- One of two blades that lift a 33.5 kg spraying helicopter at 1,350 rpm. The rotor's radius is 1,025 mm.
- Datum: the axis of the blade bolt, 122 mm from the mast.
- Root: a metal plate lies on each face, 44 mm wide, from 22 mm inboard to 58 outboard. The plates' inner faces are 18.1 mm apart, with glue. An 8 mm bolt fits them, and four M4 screws cross at 26 and 50 mm, 10 mm each side.
- Balance: a brass strip of 340 x 6 x 4 mm, centred 710 mm out and 11.5 mm ahead of the datum, held by three M3 countersunk screws 140 mm apart. It must bring the outer blade's centre of mass to about a third of the chord.
- Rain, sun, chemicals.
- 300 a year, replaced after a strike.

Blades get broken, so they should be cheap to make again. Ash is light and strong along its grain, and a router cuts it from a plank without moulds. Lacquer keeps the wet out; the root's faces stay bare for the glue.

The section is symmetric, 76 mm in chord and 11.4 thick. In hover that asks for a mean lift coefficient of about 0.5, well short of stall.

The outer part pulls with about 5.3 kN on 600 mm² where the full section begins: 9 MPa, little for ash. A bolt in bare wood, though, would press on it with about 40 MPa, and wet ash crushes at about 28, so its hole is 9 mm and only the plates touch the 8 mm bolt. The root is a flat pad of 44 x 18 mm that blends into the section by 110 mm.

A slot in the underside takes the brass strip. Its screws come from the top, so they hold the strip against the blade if the glue fails.

The part in CadQuery (millimetres):

```python
"""Main blade."""

import cadquery as cq

CLEAR = {3: 3.4, 4: 4.5, 5: 5.5, 6: 6.6}  # clearance holes
ROTOR_R = 1025
BOLT_U = 122
CHORD, BLADE_T, ROOT_T, ROOT_W, BLADE_BOLT = 76, 11.4, 18, 44, 8
ROOT_HOLE = 4.1
ROOT_SCREWS = [(x, y) for x in (26, 50) for y in (-10, 10)]
NOSE_WEIGHT, WEIGHT_AT = (340, 6, 4), (710, -11.5, -0.4)  # brass strip in the underside: its size, and the middle of its top from the bolt
WEIGHT_SCREWS, WEIGHT_HEAD_Z, SUNK_HEAD = (-140, 0, 140), 4.2, 6.72  # ISO 10642 M3, filled over
MAIN_ROOT = (22, 58, 110)


def aerofoil(x, nose, chord, thick, flat=False):
    """A symmetric NACA section across x with a small land at each edge, or the rectangle of a blade's root."""
    shares = (0.012, 0.03, 0.06, 0.12, 0.2, 0.3, 0.45, 0.6, 0.8, 1)
    naca = lambda s: 5 * (0.2969 * s ** 0.5 - 0.126 * s - 0.3516 * s ** 2 + 0.2843 * s ** 3 - 0.1015 * s ** 4)
    top = [cq.Vector(x, nose + chord * (s - shares[0]) / (1 - shares[0]), thick / 2 if flat else thick * naca(s) + 0.4 * s ** 3) for s in shares]
    under = [cq.Vector(p.x, p.y, -p.z) for p in top]
    curve = lambda points: cq.Edge.makeSpline(points, parameters=[s ** 0.75 for s in shares])
    return cq.Wire.assembleEdges([curve(top), cq.Edge.makeLine(top[-1], under[-1]), curve(under), cq.Edge.makeLine(under[0], top[0])])


def blade(length, chord, thick, root_w, root_t, heel, pad, blend, bolt):
    """Along x from its bolt at the origin; the leading edge looks to -y."""
    nose = -0.29 * chord
    sections = [
        aerofoil(pad, -root_w / 2, root_w, root_t, flat=True),
        aerofoil(blend, nose, chord, thick),
        aerofoil(length, nose, chord, thick),
    ]
    return (
        cq.Workplane("XY", origin=(-heel, 0, 0))
        .box(heel + pad, root_w, root_t, centered=(False, True, True))
        .edges("|Z and <X")
        .fillet(root_w * 0.4)
        .union(cq.Workplane(obj=cq.Solid.makeLoft(sections, True)))
        .copyWorkplane(cq.Workplane("XY", origin=(0, 0, root_t / 2)))
        .pushPoints([(0, 0)])
        .hole(bolt, root_t)
    )


WEIGHT_SLOT = (NOSE_WEIGHT[0] + NOSE_WEIGHT[1] + 0.4, NOSE_WEIGHT[1] + 0.2)
WEIGHT_SINK = SUNK_HEAD + BLADE_T - 2 * WEIGHT_HEAD_Z


def make_main_blade():
    weight_slot = cq.Workplane("XY", origin=WEIGHT_AT).slot2D(*WEIGHT_SLOT).extrude(-BLADE_T)
    return (
        blade(ROTOR_R - BOLT_U, CHORD, BLADE_T, ROOT_W, ROOT_T, *MAIN_ROOT, BLADE_BOLT + 1)
        .cut(weight_slot)
        .copyWorkplane(cq.Workplane("XY", origin=(0, 0, ROOT_T / 2)))
        .pushPoints(ROOT_SCREWS)
        .hole(ROOT_HOLE, ROOT_T)
        .copyWorkplane(cq.Workplane("XY", origin=(0, 0, BLADE_T / 2)))
        .pushPoints([(WEIGHT_AT[0] + x, WEIGHT_AT[1]) for x in WEIGHT_SCREWS])
        .cskHole(CLEAR[3], WEIGHT_SINK, 90, BLADE_T)
    )


result = make_main_blade()
```
